Four of these per robot, 1,200 a year, press on the backs of toothed belts to keep them tight.

The belt is 6 mm wide and about 2.4 mm thick over its teeth, rubber with glass cords. The smallest pulley in this drive has a pitch diameter of 19.1 mm; do not bend the belt tighter than that. It wanders a little sideways and must not climb off.

The roller turns on a fixed, hard anodised rod of 10 mm. Clips on the rod hold it sideways, and their grooves will be cut to suit your length. Moving the rod sets the tension, so the roller needs no adjustment.

With the belt at its 186 N limit and wrapped 28° round the roller, the load is 2 × 186 × sin 14° = 90 N. The belt moves at about 60 mm/s. Nobody will oil it.

Load and speed are low enough for a plain bore without a bearing. On a 10 mm rod and 10 mm of length, 90 N gives 0.9 MPa, and the bore rubs at about 30 mm/s. Acetal runs dry against the anodised rod under that, so the roller is one piece, turned from rod.

The belt runs on a 20 mm diameter, just above the tightest bend allowed. The track is 7 mm wide, 1 mm more than the belt, so that it can wander without rubbing both sides.

A rim at each end, 1.5 mm wide and 2 mm high, keeps the belt on. That makes 24 mm outside and 10 mm overall.

The bore is 10.15 mm, which leaves running play on the rod. Edges are broken by up to 0.3 mm.

CAD program (build123d, mm):

```python
"""Narrow roller."""

import math
from build123d import *

EDGE = 0.5  # lead-in on turned pieces
NARROW = 6
WIDE = 15
ROLLER_D = {NARROW: 20, WIDE: 32}  # no less than the smallest pulley that each belt takes
ROLLER_RIM, ROLLER_RIM_H = 1.5, 2
ROLLER_ROOM = 1  # beside the belt
ROD_D = 10


def turned(outside, bore=(), edge=EDGE):
    """Half the section of a turned piece. outside and bore read z, diameter, z, diameter, ... z; edges that stand out are broken."""

    def flank(steps, out):
        zs, rs, points = steps[::2], [d / 2 for d in steps[1::2]], []
        for k, r in enumerate(rs):
            for z, way, j in ((zs[k], 1, k - 1), (zs[k + 1], -1, k + 1)):
                step = (r - rs[j]) * out if 0 <= j < len(rs) else math.inf
                c = min(edge, (zs[k + 1] - zs[k]) / 3, step / 2)
                points += [(r - out * c, z), (r, z + way * c)][::way] if r and c >= 0.2 else [(r, z)]
        return points

    with BuildSketch(Plane.XZ) as half:
        Polygon(*flank(outside, 1), *flank(bore or (outside[0], 0, outside[-1]), -1)[::-1], align=None)
    return half.sketch


def roller_l(belt):
    return belt + ROLLER_ROOM + 2 * ROLLER_RIM


belt = NARROW

half, d, rim = roller_l(belt) / 2, ROLLER_D[belt], ROLLER_D[belt] + 2 * ROLLER_RIM_H
with BuildPart() as spool:
    revolve(turned((-half, rim, ROLLER_RIM - half, d, half - ROLLER_RIM, rim, half), (-half, ROD_D + 0.15, half), 0.3))

result = spool.part
```
